This piece closes the encoder end of an 80 mm servo motor and carries its rear bearing. Datum: the housing's rear end face on the shaft axis, z positive toward the encoder, y up.
- Housing: 72 mm bore. Winding resin reaches z = -5.8.
- Four M4 x 100 cap screws at (±21.5, ±35.8) clamp this piece. Their threads start at z = -90 and are 8.5 deep.
- Bearing: 35 mm outside, from z = -7 to +4. Its outer ring must slide lengthwise but not creep round. A wave washer behind it needs 2 mm and pushes with 100 N. Radial load 85 N.
- Shaft: 15 mm to z = +5, then 11 mm.
- Face at z = +8: takes the encoder's feet, with two M3 x 6 screws on a 46 mm circle at 30 and 210 degrees from x, and a cover of 64 mm bore, 5.3 deep, with four M3 x 10 screws at (±35.8, ±21.5) through a 3 mm flange.
- IP65; outline within 80 mm square.
- 60,000 a year.

Fits on both faces and pockets round the bearing at this volume point to an A380 die casting, turned from both sides.

The 71.96 mm spigot is 5 mm long, which stops 0.8 mm short of the resin. The bearing seat is 35.02 mm, so the ring can slide, and an O-ring groove in it stops creep. The seat's floor at z = +6 leaves the washer its 2 mm. Behind it, a hole of about 14 mm passes the shaft.

A second ring, 63.96 mm outside and 5 mm high, centres the cover. Both spigots have grooves for 1.5 mm O-rings.

The corners are cut down to z = +3 for the long screws, which puts 7 mm of each into its thread. The encoder's two tapped holes are blind. Six drafted pockets between ribs 2 to 3 mm thick take out metal round the bearing seat and keep the casting's walls thin.

CAD program (build123d, mm):

```python
"""Rear shield. The housing's rear end face, z = 0 in the brief, lies at z = 104 here; x and y are the same."""

import math
from build123d import *

FRAME = 80
SHIELD_Z = 104
COVER_Z = 112
SLIP = 0.04
LEAD_IN = 0.5
CAST_STOCK = 0.5
DRAFT_OUT = 1.5
DRAFT_IN = 2.5
TAP_DRILL = {2.5: 2.05, 3: 2.5, 4: 3.3, 5: 4.2}
CLEAR = {2.5: 2.9, 3: 3.4, 4: 4.5}
FLAT_W, FLAT_R, BARREL_D, BARREL_R = 51, 2.5, 79.6, 1.5
EAR_A, EAR_B = 21.5, 35.8
TIE_AT = [(i * EAR_A, j * EAR_B) for j in (1, -1) for i in (1, -1)]
COVER_SCREW_AT = [(y, x) for x, y in TIE_AT]
TIE_SEAT_Z = 107
TIE_NOTCH_R = 4
REAR_BORE = 72
REAR_SPIGOT_L = 5
GROOVE_W = 2.15
GROOVE_DEPTH = 1.2
REAR_BEARING = (15, 35, 11, 21.4, 22)
REAR_BEARING_Z = 97
WAVE_Z = REAR_BEARING_Z + REAR_BEARING[2]
WAVE_GAP = 2
FLOAT, CREEP_RING_Z = 0.02, 104  # the rear outer ring slides in its seat, where an O-ring keeps it from creeping round
REAR_POCKET = (21, 32.8, 109)
RIB_T, RIB_ANGLES, POCKET_R, BOSS_D, CAST_R = 2, range(30, 360, 60), 1.6, 6, 0.6
COVER_BORE = 64
COVER_SPIGOT_L, COVER_SPIGOT_BORE, TAIL_HOLE_D = 5, 56, 14
LEAF_PCD = 46
LEAF_ANGLES = (30, 210)
LEAF_THREAD, LEAF_DRILL = 7.5, 9


def polar(r, angle):
    return r * math.cos(math.radians(angle)), r * math.sin(math.radians(angle))


def lean(height, angle):
    return height * math.tan(math.radians(angle))


def outline(points, plane=Plane.XY, radius=0):
    """A closed polygon, with its corners rounded if a radius is given."""
    area = sum(a[0] * b[1] - b[0] * a[1] for a, b in zip(points, [*points[1:], points[0]]))
    with BuildSketch(plane) as sketch:
        Polygon(*(points if area > 0 else points[::-1]), align=None)
        if radius:
            fillet(sketch.vertices(), radius)
    return sketch.sketch


def section(points, radius=0):
    """Half a turned section, from points (r, z)."""
    return outline(points, Plane.XZ, radius)


def o_ring_groove(bore, z):
    """Points (r, z) of an O-ring groove about z, on a spigot that slips into that bore."""
    top, floor = (bore - SLIP) / 2, bore / 2 - GROOVE_DEPTH
    return [(top, z - GROOVE_W / 2), (floor, z - GROOVE_W / 2), (floor, z + GROOVE_W / 2), (top, z + GROOVE_W / 2)]


def tapped_hole(d, thread, drilled):
    """A blind tapped hole that runs from the origin toward -z."""
    r = TAP_DRILL[d] / 2
    with BuildPart() as hole:
        revolve(section([(0, 0), (d / 2, 0), (d / 2, -thread), (r, -thread), (r, -drilled), (0, -drilled - lean(r, 31))]), Axis.Z)
    return hole.part


def body_section(z):
    with BuildSketch(Plane.XY.offset(z)) as sketch:
        RectangleRounded(FRAME, FLAT_W, FLAT_R)
        RectangleRounded(FLAT_W, FRAME, FLAT_R)
        Circle(BARREL_D / 2)
        fillet([v for v in sketch.vertices() if abs(math.hypot(v.X, v.Y) - BARREL_D / 2) < 0.01], BARREL_R)
    return sketch.sketch


def drafted(prism, top, floor):
    """A pocket that narrows from its mouth, with its floor rounded."""
    with BuildPart() as pocket:
        add(prism)
        walls = [face for face in pocket.faces() if abs(face.normal_at().Z) < 0.5]
        draft(walls, Plane((0, 0, top), z_dir=(0, 0, floor - top)), DRAFT_IN)
        fillet(pocket.edges().filter_by_position(Axis.Z, floor - 0.01, floor + 0.01), CAST_R)
    return pocket.part


def cored_pockets(pocket, top, bosses):
    """Six drafted pockets between the ribs and screw bosses of a shield."""
    inner, outer, floor = pocket
    with BuildPart() as pockets:
        with BuildSketch(Plane.XY.offset(top)) as sketch:
            Circle(outer)
            Circle(inner, mode=Mode.SUBTRACT)
            for angle in RIB_ANGLES:
                Rectangle(FRAME, RIB_T, rotation=angle, align=(Align.MIN, Align.CENTER), mode=Mode.SUBTRACT)
            with Locations(*bosses):
                Circle(BOSS_D / 2, mode=Mode.SUBTRACT)
            fillet(sketch.vertices(), POCKET_R)
        extrude(amount=floor - top)
    return [drafted(solid, top, floor) for solid in pockets.solids()]


LEAF_SCREW_AT = [polar(LEAF_PCD / 2, a) for a in LEAF_ANGLES]
SWING = 55  # radius that clears the corners of the casting
REAR_GROOVE_Z = SHIELD_Z - REAR_SPIGOT_L / 2 + 0.2
COVER_GROOVE_Z = COVER_Z + COVER_SPIGOT_L / 2 - 0.2


def rear_shield_casting():
    face, back, front = SHIELD_Z - CAST_STOCK, COVER_Z + CAST_STOCK, SHIELD_Z - REAR_SPIGOT_L - CAST_STOCK
    with BuildPart() as part:
        extrude(body_section(face), back - face, taper=DRAFT_OUT)
        with BuildSketch(Plane.XY.offset(TIE_SEAT_Z)):
            with GridLocations(2 * (EAR_A - TIE_NOTCH_R + 10), 2 * (EAR_B - TIE_NOTCH_R + 8), 2, 2):
                RectangleRounded(20, 20, TIE_NOTCH_R)
        extrude(amount=back - TIE_SEAT_Z, taper=-DRAFT_IN, mode=Mode.SUBTRACT)
        with BuildSketch(Plane.XY.offset(face)):
            Circle(REAR_BORE / 2 + CAST_STOCK)
        extrude(amount=front - face, taper=DRAFT_OUT)
        rim = COVER_Z + COVER_SPIGOT_L + CAST_STOCK
        revolve(section([(COVER_SPIGOT_BORE / 2 - 0.65, back), (COVER_SPIGOT_BORE / 2 - 0.25, rim), (COVER_BORE / 2 + 0.3, rim), (COVER_BORE / 2 + 0.6, back)]), Axis.Z)
        seat, hole, floor = REAR_BEARING[1] / 2, TAIL_HOLE_D / 2, WAVE_Z + WAVE_GAP - CAST_STOCK
        revolve(section([(0, front), (seat - 0.25, front), (seat - 0.85, floor), (hole + 0.3, floor), (hole, back), (0, back)]), Axis.Z, mode=Mode.SUBTRACT)
        add(cored_pockets(REAR_POCKET, front, LEAF_SCREW_AT), mode=Mode.SUBTRACT)
    return part.part


spigot, seat, ring, base = (REAR_BORE - SLIP) / 2, (REAR_BEARING[1] + FLOAT) / 2, (COVER_BORE - SLIP) / 2, COVER_SPIGOT_BORE / 2
front, floor, rim, c = SHIELD_Z - REAR_SPIGOT_L, WAVE_Z + WAVE_GAP, COVER_Z + COVER_SPIGOT_L, LEAD_IN
with BuildPart() as part:
    add(rear_shield_casting())
    revolve(section([
        (SWING, SHIELD_Z), (spigot, SHIELD_Z), *o_ring_groove(REAR_BORE, REAR_GROOVE_Z)[::-1], (spigot, front + c), (spigot - c, front), (seat + c, front), (seat, front + c),
        (seat, floor), (1, floor), (1, COVER_Z), (base, COVER_Z), (base, rim - c), (base + c, rim), (ring - c, rim), (ring, rim - c),
        *o_ring_groove(COVER_BORE, COVER_GROOVE_Z)[::-1], (ring, COVER_Z), (SWING, COVER_Z)]), Axis.Z, mode=Mode.INTERSECT)
    with Locations((0, 0, CREEP_RING_Z)):
        Cylinder(REAR_BEARING[1] / 2 + GROOVE_DEPTH, GROOVE_W, mode=Mode.SUBTRACT)
    for d, places in ((CLEAR[4], TIE_AT), (3, COVER_SCREW_AT)):
        with Locations(*places):
            Hole(d / 2, COVER_Z)
    with Locations(*[(x, y, COVER_Z) for x, y in LEAF_SCREW_AT]):
        add(tapped_hole(3, LEAF_THREAD, LEAF_DRILL), mode=Mode.SUBTRACT)

result = part.part
```
